Two site lines, process gas and nitrogen, enter our ventilated gas cabinet through its right wall. Each needs a port that lines the hole and lets air sweep the joint inside.

Measure from the wall's outer face, on the hole's axis. The wall is 3 mm painted steel with a 32.5 mm hole. The site's 6.35 mm line comes in with its nut already on it, 21.5 mm over the corners. The joint's sealing face lies 25 mm inside, and the back of the tightened nut 16 mm inside. Leave the air a way round that nut.

Some sites run the line in a containment tube of 34.5 mm bore, which must slip over the port. Otherwise room air is drawn in, by up to 200 Pa of suction. The port touches no process gas in normal use.

It may stand out 38 mm at most, level with the mounting tabs. Indoors, 5 to 40 °C. We need 600 a year.

The port must pass a nut, admit air and carry a containment tube, all on one axis. That makes it a round part, turned from 304 bar and passivated. It stays outside the gas path, so 316L isn't needed.

- **Bore:** 25 mm leaves 1.7 mm all round the nut's corners. The outer part is 29 mm, and a cone between the two guides the nut in where a square step would catch it.
- **Inner end:** it stops 10 mm inside the wall, 6 mm short of the tightened nut, so air flows round the joint. Those 10 mm take the wall, a 5 mm lock nut on M32 x 1.5, and 2 mm to spare.
- **Thread relief:** 2.5 mm long, it lies within the wall's thickness, so the lock nut finds full thread.
- **Flange:** 54 mm across, it covers the hole by over 8 mm all round. Two flats, 50 mm apart, hold it while the nut is tightened.
- **Outside:** the containment tube slides over the 34 mm end until a 36 mm band stops it. The sleeve stands out 34 mm.

CAD program (FreeCAD, mm):

```python
"""Port sleeve. The site's line passes through it with its nut. Room air, or that of a containment tube, is drawn in along the line and sweeps the joint inside."""

import FreeCAD as App
import Part
from FreeCAD import Vector

PORT_FLANGE_D, PORT_FLANGE_T, PORT_FLATS = 54, 8, 50
PORT_THREAD = 32
PORT_SPIGOT = 10
PORT_BORE = 25
SLEEVE_D, SLEEVE_BORE, SLEEVE_L, SLEEVE_BAND_D, SLEEVE_BAND_L = 34, 29, 26, 36, 13


def stepped(start, *steps):
    """Half section about z from start: each step is (diameter, to), or (diameter, diameter, to) for a cone."""
    points, z = [(0, start)], start
    for *sizes, to in steps:
        points += [p for p in ((sizes[0] / 2, z), (sizes[-1] / 2, to)) if p != points[-1]]
        z = to
    points += [(0, z), (0, start)]
    return Part.Face(Part.makePolygon([Vector(x, 0, z) for x, z in points]))


def revolved(section):
    """The solid of a half section turned about z."""
    return section.revolve(Vector(0, 0, 0), Vector(0, 0, 1), 360)


def spanner_flats(across, low, high):
    """What is milled from a round piece to leave two flats."""
    return [Part.makeBox(2 * across, across, high - low, Vector(-across, y, low))
            for y in (-1.5 * across, 0.5 * across)]


band, end = PORT_FLANGE_T + SLEEVE_BAND_L, PORT_FLANGE_T + SLEEVE_L
sleeve = revolved(stepped(-PORT_SPIGOT, (PORT_THREAD - 2, PORT_THREAD, 1 - PORT_SPIGOT), (PORT_THREAD, -2.5), (PORT_THREAD - 2.2, 0), (PORT_FLANGE_D, PORT_FLANGE_T - 1), (PORT_FLANGE_D, PORT_FLANGE_D - 2, PORT_FLANGE_T),
                          (SLEEVE_BAND_D + 2, PORT_FLANGE_T + 2), (SLEEVE_BAND_D, band), (SLEEVE_BAND_D, SLEEVE_D, band + 1), (SLEEVE_D, end - 1), (SLEEVE_D, SLEEVE_D - 2, end)))
bore = revolved(stepped(-PORT_SPIGOT, (PORT_BORE, PORT_FLANGE_T - 2), (PORT_BORE, SLEEVE_BORE, PORT_FLANGE_T), (SLEEVE_BORE, end)))
sleeve = sleeve.cut(bore)
for waste in spanner_flats(PORT_FLATS, 0, PORT_FLANGE_T):
    sleeve = sleeve.cut(waste)

result = sleeve.removeSplitter()
Part.show(result)
```
